A turning hoop that holds a patient's hand is kept from moving along its axis by pieces standing in a greased slot, 4.4 mm wide, with its floor at 51.4 mm radius and its mouth at 55 mm. Three are needed per module, 75 a year: two lie face to face in the slot, and the third lies against a 2 mm thick metal web. Each is held by two 2 mm pins or screws, 3.5 mm either side of the centre line and 58.3 mm from the hoop's axis, the pair in a pocket 14.3 mm wide and 4.2 mm along the axis, that ends at 61.25 mm; thrust is 25 N at a sliding speed of about 60 mm/s, and the pair also stops the turn at the slot's end, at 78 N.

Two layers must fill a 4.4 mm slot and still run freely, so each is 2 mm thick, leaving 0.4 mm in all. Acetal sheet comes in that thickness with smooth rolled faces. Those are the faces that slide, so only the outline has to be cut, by laser. The pair's pocket leaves only 0.2 mm, so the sheet must measure no more than 2.1 mm.

The outline is a 13° piece of a ring, from 51.65 to 61 mm radius. The inner edge stays 0.25 mm off the slot's floor. About 12 × 3.3 mm stands in the slot, but where one side of the slot is undercut only 1.9 mm of that height bears, so 25 N gives up to 1.1 MPa.

The corners are rounded to 0.5 mm. Two 2.2 mm holes pass either pins or screws, so one flat, symmetrical shape serves all three places.

The part in CadQuery (millimetres):

```python
"""Guide shoe. Stands in the hoop's slot and takes thrust: two lie face to face, and one against the metal web. The main axis, the hoop's, is z"""

import math
import cadquery as cq

PLAY = 0.25  # round printed faces
TRACK_R = 51.4
SHOE_T = 2
SHOE_R = (TRACK_R + PLAY, 61)
SHOE_A = 6.5  # each way
SHOE_CORNER = 0.5
SHOE_HOLES = ((-3.5, 58.3), (3.5, 58.3))  # across, and from the main axis
SHOE_HOLE_D = 2.2


def polar(r, angle):
    return r * math.sin(math.radians(angle)), -r * math.cos(math.radians(angle))


def sector(r0, r1, a0, a1):
    mid = (a0 + a1) / 2
    return (
        cq.Workplane("XY")
        .moveTo(*polar(r0, a0))
        .threePointArc(polar(r0, mid), polar(r0, a1))
        .lineTo(*polar(r1, a1))
        .threePointArc(polar(r1, mid), polar(r1, a0))
        .close()
    )


shoe = (
    sector(*SHOE_R, -SHOE_A, SHOE_A)
    .extrude(SHOE_T)
    .edges("|Z")
    .fillet(SHOE_CORNER)
    .faces(">Z")
    .workplane(origin=(0, 0, SHOE_T))
    .pushPoints([(x, -r) for x, r in SHOE_HOLES])
    .hole(SHOE_HOLE_D)
)

result = shoe
```
